Each leg of a 35 kg drone ends in a fitting that joins it to a level skid. The skid is a carbon tube of 17.94 mm diameter that runs through; the leg is a carbon tube of 21.94 mm, square to the skid, whose end stops 28.5 mm from the skid's axis. The leg leans 15° from upright. In a hard landing the skid is pushed up with 343 N at each leg. The underside must stay less than 16 mm from the skid's axis, where the foam sleeve beside it, toward the skid's end, meets the ground. Mud and water are normal, and worn tubes are changed with hand tools. Yearly need: 400.

Carbon tubes crush under point loads and should not be drilled here, so the fitting grips both all round. It is milled from 6061 aluminium and anodised.

The body is a 28 mm round with the leg's 22 mm bore from above, 33.5 mm deep, and the skid's 18 mm bore across it. Walls are 3 mm at both tubes. The leg's end rests on a shoulder, so the landing load goes straight into metal and does not depend on grip.

A 1.5 mm slit runs from the top down to the skid's bore. One M4 screw, 19 mm above the skid's axis, lies in the solid between the tubes and draws the halves together on both. A tube is therefore freed at this fitting by loosening one screw. Its head sits in an 8 mm spot face.

Under the skid the body is rounded to a 12 mm radius, leaving 4 mm to the ground line.

CAD program (build123d, mm):

```python
"""Skid tee. Slit down to the skid, so that one screw draws it shut on both tubes. The origin is on the skid's axis; Z runs up the leg, 15 degrees from upright, and Y along the skid."""

import math
from build123d import *

ADD, CUT = Mode.ADD, Mode.SUBTRACT
CLEAR = {2: 2.4, 3: 3.4, 4: 4.5, 5: 5.5}
LEAD_IN = 0.5
SLIT = 1.5
SPOT_D = 8
ARM_Z = 680
DECK = 22  # half the gap between the two plates of the drone's frame; the leg's axis is measured from under the lower one
PLATE_T = 3
UNDER = -DECK - PLATE_T
SKID_D = 18
FOAM_D = 32
LEG_LEAN = 15
LEG_D = 22
LEG_L = 615
SKID_Z = FOAM_D / 2 - ARM_Z
LEG_SPAN = (UNDER - SKID_Z) / math.cos(math.radians(LEG_LEAN))
SLEEVE_D = 28
LEG_SEAT = 18
TEE_R, TEE_TOP, TEE_SCREW_Z, TEE_SPOT = 12, 62, 19, 11
TEE_SEAT = LEG_SPAN - LEG_SEAT - LEG_L


def disc(d, z0, z1, mode=ADD):
    with Locations((0, 0, (z0 + z1) / 2)):
        Cylinder(d / 2, abs(z1 - z0), mode=mode)


def block(x0, x1, y0, y1, z0, z1, mode=ADD):
    with Locations(((x0 + x1) / 2, (y0 + y1) / 2, (z0 + z1) / 2)):
        Box(abs(x1 - x0), abs(y1 - y0), abs(z1 - z0), mode=mode)


def lead_in(d, size=LEAD_IN):
    """The chamfer at the mouth of a bore."""
    with Locations((0, 0, -size / 2)):
        Cone(d / 2, d / 2 + size, size, mode=CUT)


def facing(at, way, x=None):
    """A place whose Z points that way."""
    return Location(Plane(origin=at, z_dir=way, x_dir=x))


def across(x, z):
    """A place on the middle plane whose Z points along Y."""
    return facing((x, 0, z), (0, 1, 0), (1, 0, 0))


def outward(x, z=0, way=1):
    """A place whose Z points along X."""
    return facing((x, 0, z), (way, 0, 0), (0, 1, 0))


half = SLEEVE_D / 2
with BuildPart() as tee:
    with BuildSketch(Plane.XZ):
        Circle(TEE_R)
        Polygon((-TEE_R, 0), (TEE_R, 0), (half + 1, TEE_SCREW_Z), (half + 1, TEE_TOP), (-half - 1, TEE_TOP), (-half - 1, TEE_SCREW_Z), align=None)
    extrude(amount=SLEEVE_D, both=True)
    disc(SLEEVE_D, -TEE_R, TEE_TOP, Mode.INTERSECT)
    disc(LEG_D, TEE_SEAT, TEE_TOP, CUT)
    with Locations((0, 0, TEE_TOP)):
        lead_in(LEG_D)
    with Locations(across(0, 0)):
        disc(SKID_D, -SLEEVE_D, SLEEVE_D, CUT)
    block(-SLIT / 2, SLIT / 2, -SLEEVE_D, SLEEVE_D, 0, TEE_TOP, CUT)
    with Locations(outward(0, TEE_SCREW_Z)):
        disc(SPOT_D, TEE_SPOT, SLEEVE_D, CUT)
        disc(CLEAR[4], 0, SLEEVE_D, CUT)
        disc(4, -SLEEVE_D, 0, CUT)

result = tee.part
```
